This part joins rotor and propeller in a drone motor that runs at up to 45,000 rpm. With zero at the lower face of the lower bearing, two ball bearings of 1.5 mm nominal bore sit at 0 to 2 and 5.1 to 7.1 mm, the rotor's bell is pressed on from 7.1 to 9.8, and the propeller's hub grips from there to 13.6. The propeller lifts with 1.25 N and takes 7 mN m; the lift must pass into the lower bearing through a 0.2 mm shim and a DIN 6799 E-clip of size 1.2, 0.3 mm thick, with 0.05 mm of float. Nothing may reach below -2.5 mm, the underside of the plate that carries the motor, and 6,000 are needed a year.

Bearings, press fit and balance all need a round, hard, smooth pin. I take stainless 420, which hardens and resists damp. Wire is cut and turned, then hardened and ground centreless.

The ground diameter is 1.49 mm, so the shaft slips through any bearing of normal tolerance and the bell can be pressed on last to set the float. Torsion is small: 7 / (π x 1.49³ / 16) = 11 MPa.

It runs from -1.5 to 14.6 mm, 16.1 mm in all. The top stands 1 mm above the hub, so the hub grips over its full height. The clip's groove is 1.2 mm in diameter and 0.4 mm wide, with its lower face at -0.55 mm: float, shim and clip added together. Below it, 0.95 mm of shaft, end chamfer included, backs the clip. Both ends have 0.15 mm chamfers; the upper one starts the press fits.

The model, in FreeCAD:

```python
"""Shaft."""

import FreeCAD as App
import Part
from FreeCAD import Vector

SHAFT_D, SHAFT_FROM, SHAFT_TO = 1.5, -1.5, 14.6
GROUND_D = SHAFT_D - 0.01  # the shaft as ground: it slips through a bearing at the low limit of ISO 492
SHIM_T = 0.2
END_FLOAT = 0.05
CLIP_T = 0.3
GROOVE_D = 1.2
GROOVE_W, GROOVE_Z = 0.4, -END_FLOAT - SHIM_T - CLIP_T  # the standard has 0.34
EDGE = 0.15

shaft = Part.makeCylinder(GROUND_D / 2, SHAFT_TO - SHAFT_FROM, Vector(0, 0, SHAFT_FROM))
shaft = shaft.makeChamfer(EDGE, [e for e in shaft.Edges if isinstance(e.Curve, Part.Circle)])
groove = Part.makeCylinder(SHAFT_D, GROOVE_W, Vector(0, 0, GROOVE_Z))
groove = groove.cut(Part.makeCylinder(GROOVE_D / 2, GROOVE_W, Vector(0, 0, GROOVE_Z)))
shaft = shaft.cut(groove).removeSplitter()

result = shaft
Part.show(result)
```
